We need the main body of a desk stand for a 208 g hand-held pipette controller. Measure x rearward from the controller's nose axis and z up from the bench.

- A cup for the grip, x = 83 to 134.7 and 34.2 mm wide, rests on the body at z = 20.5 (at x = 98.5), falling 0.6 degrees rearward. Its two 5.8 mm lugs at x = 102 and 124 reach down to z = 12.7.
- Two steel plates, 62 × 38 × 3 mm, centred on x = 113 with their top at z = 12.5, are screwed to those lugs from below.
- A rim meets the body along a line from z = 18 at x = 68 to z = 44 at x = 118, then nearly level. Its 2.7 mm pegs reach 3 mm down from x = 81, y = ±13.2, z = 30 and x = 139.5, y = ±10.5, z = 45.6.

Spills leave the cup at its rear foot and must run off. The stand is wiped with ethanol. Bench space: 100 × 65 mm. Yearly need: 20,000.

The body joins three neighbours and has to shed liquid, so it is one ABS injection moulding, hollow from below for the plates and from above for the cup. Walls are about 2 mm. The outside leans in 5 degrees, which frees it from the mould and gives a broad foot of 86.5 × 55 mm.

From x = 96.5 rearward the sides and back are open between a shelf and the band that carries the rim. Two slides form this opening. The shelf falls 2 mm toward the rear, so spills run out instead of standing under the cup, and a raised pad gives the cup its own seat.

Two sleeves, 8.6 mm across, reach down to z = 12.5, where the steel plates bear on them. The lugs pass through with play and end 0.2 mm short of the plates. The screws therefore clamp the body between cup and plates.

Four 5 mm bosses carry 2.8 mm sockets, 3.2 mm deep, for the rim's pegs.

The model, in build123d:

```python
"""Stand body."""

import math
from build123d import *

UP = (Align.CENTER, Align.CENTER, Align.MIN)
DOWN = (Align.CENTER, Align.CENTER, Align.MAX)
DRAFT = 0.6
SLOPE = math.tan(math.radians(DRAFT))
WALL = 2
BASE_Z = 22.5
HATCH_HALF = 12
STAND, STAND_TAPER = (64.5, 151, 27.5, 55, 2.9, 3.3), math.tan(math.radians(5))
STAND_SEAM = [(58, 10), (68, 17.8), (82, 27.5), (95, 35.8), (107, 41.7), (118, 43.6), (133, 43.7), (154, 42.7)]
JAW_TOP = [(97.6, 25.4), (103.5, 30), (111, 34.2), (120, 37.4), (131, 38.9), (154, 39.4)]  # ceiling of the side opening
JAW_TIP, JAW_R, SHELF_Z, SHELF_FALL = 96.5, 1, BASE_Z - WALL, 2.2
RIM_PEGS, PEG_D, PEG_L = [(81, 13.2, 30, 9.5), (139.5, 10.5, 45.6, 4.5)], 2.8, 3  # x, y, top of the boss, depth of its hole
CUP_REAR = 134.7
CUP_HALF = 17.1
CUP_EDGE = [(76, 35), (84, 37), (90, 39.7), (93.5, 42.7), (98.5, 51)]
SEAT_PLANE = Plane((JAW_TIP + 2, 0, SHELF_Z), (1, 0, -SLOPE), (SLOPE, 0, 1))  # under the cup; it sheds spills toward the rear
WEIGHT_X = 113
WEIGHT_TOP = 12.5
CUP_BOSS_D = 5.8
CUP_BOSS_PITCH = 22
CUP_BOSSES = [(WEIGHT_X + s * CUP_BOSS_PITCH / 2, 0, WEIGHT_TOP) for s in (-1, 1)]


def look_up(table, x):
    """The row at x in a table, between its neighbours."""
    a, b = next((pair for pair in zip(table, table[1:]) if x <= pair[1][0]), table[-2:])
    return [p + (q - p) * (x - a[0]) / (b[0] - a[0]) for p, q in zip(a[1:], b[1:])]


def curve(poles):
    return Edge.make_bspline(poles, [0] * 3 + list(range(len(poles) - 2)) + [len(poles) - 3] * 3, 3)


def flank(length, half, crest, full_a, full_b, past=0.0, lean=0.0):
    """Poles of half an oval: fullness 2 is an ellipse, 6 nearly square."""
    def quarter(depth, full):
        rise = [(depth * (1 - math.cos(t) ** (2 / full)), half * math.sin(t) ** (2 / full)) for t in map(math.radians, (8, 25, 45, 65, 82))]
        return [(u + lean * v * (1 - u / depth), v) for u, v in [(0, -past), (0, 0.4 * rise[0][1]), *rise]]
    return [*quarter(crest, full_a), (crest, half), *[(length - u, v) for u, v in quarter(length - crest, full_b)[::-1]]]


def oval(outline, z=lambda x: 0, inset=lambda x: 0):
    """A closed outline of the stand, at a height and drawn in by an inset that may change along it."""
    side = [Vector(outline[0] + u, v) for u, v in flank(outline[1] - outline[0], *outline[2:])]
    ring = side + [Vector(p.X, -p.Y) for p in side[-2:0:-1]]
    inward = [(ring[(k + 1) % len(ring)] - ring[k - 1]).normalized().rotate(Axis.Z, -90) for k in range(len(ring))]
    poles = [p + n * inset(p.X) + Vector(0, 0, z(p.X)) for p, n in zip(ring, inward)]
    return Wire([curve(poles + poles[:1])])


def tub(outline, *levels):
    """A solid through one outline at several heights, each with its inset."""
    return Solid.make_loft([oval(outline, lambda x: z, lambda x: inset) for z, inset in levels], ruled=True)


def sunk(table, depth):
    """The spline through a table's x, z, moved down square to itself."""
    line = Edge.make_spline([(row[0], 0, row[1]) for row in table])
    return Edge.make_spline([line @ (k / 30) - (line % (k / 30)).cross(Vector(0, 1, 0)) * depth for k in range(31)])


def above(table, depth=0, lean=(0, 0)):
    """All that lies above that spline. With a lean it rises or, if negative, falls toward +y, as draft."""
    line, way = sunk(table, depth), Vector(lean[0], 1, lean[1])
    a, b = line @ 0, line @ 1
    corners = [b, (160, 0, b.Z), (160, 0, 190), (a.X, 0, 190), a]
    face = Face(Wire([line, *[Edge.make_line(p, q) for p, q in zip(corners, corners[1:])]]))
    return Solid.extrude(face.translate(Vector(0, HATCH_HALF + 1, 0) - way * 45), way * 65)


def seam_z(x):
    return look_up(STAND_SEAM, x)[0]


def jaw_outline(more, pointed=False):
    """The opening through the stand's side, that much larger."""
    ceiling = sunk(JAW_TOP, -more)
    floor = [ceiling @ 1, (JAW_TOP[-1][0], 0, SHELF_Z - SHELF_FALL - more), (JAW_TIP + 2 - 3 * more * pointed, 0, SHELF_Z - more)]
    tip = Edge.make_line(floor[-1], ceiling @ 0) if pointed else Edge.make_three_point_arc(floor[-1], (JAW_TIP - more, 0, SHELF_Z + 2.3), ceiling @ 0)
    return Wire([ceiling, tip, *[Edge.make_line(p, q) for p, q in zip(floor, floor[1:])]])


def jaw(more=0.0):
    """The far half of that opening, with draft."""
    return Solid.make_loft([jaw_outline(more), jaw_outline(more + 0.6).translate((0, 50, 0))], ruled=True)


def stand_well():
    """The trough under the rim, before the side opening's wall is taken from it."""
    return Solid.make_loft([oval(STAND, lambda x: z, lambda x: STAND_TAPER * seam_z(x) + 1.5 + SLOPE * (seam_z(x) - z)) for z in (SHELF_Z, 55)], ruled=True)


def cup_hole():
    return tub((CUP_EDGE[0][0] + 4, CUP_REAR + 0.3, CUP_HALF + 0.2, 30, 3.1, 2.6), (SHELF_Z - 2 * WALL, 0.15), (55, -0.4))


def stand_hollow():
    """The room under the shelf."""
    roof = [(58, 7.6), (73.5, SHELF_Z - WALL), (JAW_TIP - 4, SHELF_Z - WALL), (154, SHELF_Z - SHELF_FALL - WALL - 0.3)]
    with BuildPart() as hollow:
        with BuildSketch(Plane.XZ):
            Polygon((58, -1), *roof, (154, -1), align=None)
        extrude(amount=40, both=True)
        add(tub(STAND, (-1, WALL - STAND_TAPER), (25, WALL + 25 * STAND_TAPER)), mode=Mode.INTERSECT)
    return hollow.part


with BuildPart() as pad:  # the cup stands on it
    with BuildSketch(SEAT_PLANE):
        with Locations((CUP_REAR - JAW_TIP - 23, 0)):
            RectangleRounded(48, 2 * CUP_HALF + 2, CUP_HALF)
            Rectangle(22, 2 * CUP_HALF + 2, align=(Align.MAX, Align.CENTER))
    extrude(amount=-SHELF_FALL - 0.2, taper=-45)
    split(bisect_by=Plane.YZ.offset(JAW_TIP + 2))
with BuildPart() as bosses:
    for x, y, top, _ in RIM_PEGS:
        with Locations((x, -y, top), (x, y, top)):
            Cone(2.5 + SLOPE * 15, 2.5, 15, align=DOWN)
well = stand_well() - Solid.extrude(Face(jaw_outline(WALL + 0.2, pointed=True)).translate((0, -40, 0)), (0, 80, 0)) - bosses.part
outside, opening = tub(STAND, (0, 0), (50, 50 * STAND_TAPER)), jaw() + jaw().mirror(Plane.XZ)
tools = [above(STAND_SEAM) - bosses.part, stand_hollow(), well, cup_hole().split(Plane.XY.offset(SHELF_Z))]
with BuildPart() as body:
    add(outside)
    add(opening, mode=Mode.SUBTRACT)
    fillet(new_edges(outside, opening, combined=body.part), JAW_R)
    add(pad.part)
    for tool in tools:
        add(tool, mode=Mode.SUBTRACT)
    with Locations(*CUP_BOSSES):
        Cone(CUP_BOSS_D / 2 + 1.4, CUP_BOSS_D / 2 + 1.5, 6.3, align=UP)
        Cone(CUP_BOSS_D / 2 + 0.2, CUP_BOSS_D / 2 + 0.1, 9, align=UP, mode=Mode.SUBTRACT)
    for x, y, top, depth in RIM_PEGS:
        with Locations((x, -y, top), (x, y, top)):
            Cylinder(PEG_D / 2, PEG_L + 0.2, align=DOWN, mode=Mode.SUBTRACT)
            Cone(PEG_D / 2 - 0.25, PEG_D / 2 - 0.1, depth, align=DOWN, mode=Mode.SUBTRACT)

result = body.part
```
